- Carries the left edge of a lift-out plastic bed for test-tube racks, inside a bench machine that handles solvents.
- Datum: x right from the tower wall's face, y back from the fascia's rear face, z up from the base plate.
- The bed rests at z = 86, on a strip from x = 13 to 15.5 and y = 22 to 319. Beyond x = 18.5 the bed hangs lower. This edge takes 30 N.
- The part is joined for good to the base (z = 0, from y = 10 back) and to the tower wall (x = 0, from y = 77 back), both aluminium sheet.
- Four M4 screws for the pumps behind the wall pass through it at y = 191, 215, 268 and 292, z = 73.
- A 22 mm hose bushing passes at y = 320, z = 33.
- Room: y = 0 to 340. At the front the base has an upright lip that starts at x = 24.
- 1,000 a year.

The job is a long, lightly loaded ledge between two sheets, so I fold it from 2 mm aluminium 5052-H32. That welds to its neighbours and needs no dedicated tool.

From y = 77 back, the web lies flat on the tower wall for spot welds and doubles the sheet under the pump screws. Further forward the bottom flange holds it. The top flange is 18 mm wide. It carries the full width of the bed's 2.5 mm strip and stops about 0.5 mm short of the bed's lower side. With 30 N acting 14 mm from the web, the bending stress is 30 x 14 / (338 x 2² / 6) = 1.9 MPa, so thickness is no concern.

The bottom flange is 22 mm wide for its welds to the base, 2 mm clear of the lip. It starts 12 mm behind the web's front end. Screw holes are 4.5 mm and the bushing's is 22 mm. Powder coat follows welding.

The model, in CadQuery:

```python
"""Sill, in the machine's coordinates: the brief's datum lies at x = -98, y = 10, z = 12."""

import cadquery as cq

T, BEND_R = 2, 2
B = T + BEND_R
FLANGE = 22
CLEAR = {3: 3.4, 4: 4.5, 5: 5.5}
BASE_Z = 12
FASCIA_Y, BASE_Y, LEDGE_Z, LEDGE_W = 10, 16, 98, 18
TOWER_X = -98
BAY_Y = 350
PUMP_Y, PUMP_Z = (213, 290), 80
PLATE_T = 10
BUSHES = {"bed": (330, 45)}
PUMP_SCREWS = [(y + dy, PUMP_Z + PLATE_T / 2) for y in PUMP_Y for dy in (-12, 12)]

# The bent sheet: base flange, wall and ledge
part = (
    cq.Workplane("XZ", origin=(0, FASCIA_Y, 0))
    .moveTo(TOWER_X + FLANGE, BASE_Z)
    .lineTo(TOWER_X + B, BASE_Z)
    .tangentArcPoint((-B, B))
    .lineTo(TOWER_X, LEDGE_Z - B)
    .tangentArcPoint((B, B))
    .lineTo(TOWER_X + LEDGE_W, LEDGE_Z)
    .lineTo(TOWER_X + LEDGE_W, LEDGE_Z - T)
    .lineTo(TOWER_X + B, LEDGE_Z - T)
    .tangentArcPoint((-BEND_R, -BEND_R))
    .lineTo(TOWER_X + T, BASE_Z + B)
    .tangentArcPoint((BEND_R, -BEND_R))
    .lineTo(TOWER_X + FLANGE, BASE_Z + T)
    .close()
    .extrude(-(BAY_Y - 2 - FASCIA_Y))
)

# The base flange starts further back than the wall
part = part.cut(
    cq.Workplane("XY", origin=(TOWER_X, FASCIA_Y, BASE_Z))
    .box(FLANGE, BASE_Y + 6 - FASCIA_Y, B, centered=False)
)

# Pump screws and the bed's bush
wall = cq.Workplane("YZ", origin=(TOWER_X, 0, 0))
part = part.cut(wall.pushPoints(PUMP_SCREWS).circle(CLEAR[4] / 2).extrude(T))
part = part.cut(wall.pushPoints([BUSHES["bed"]]).circle(22 / 2).extrude(T))

result = part
```
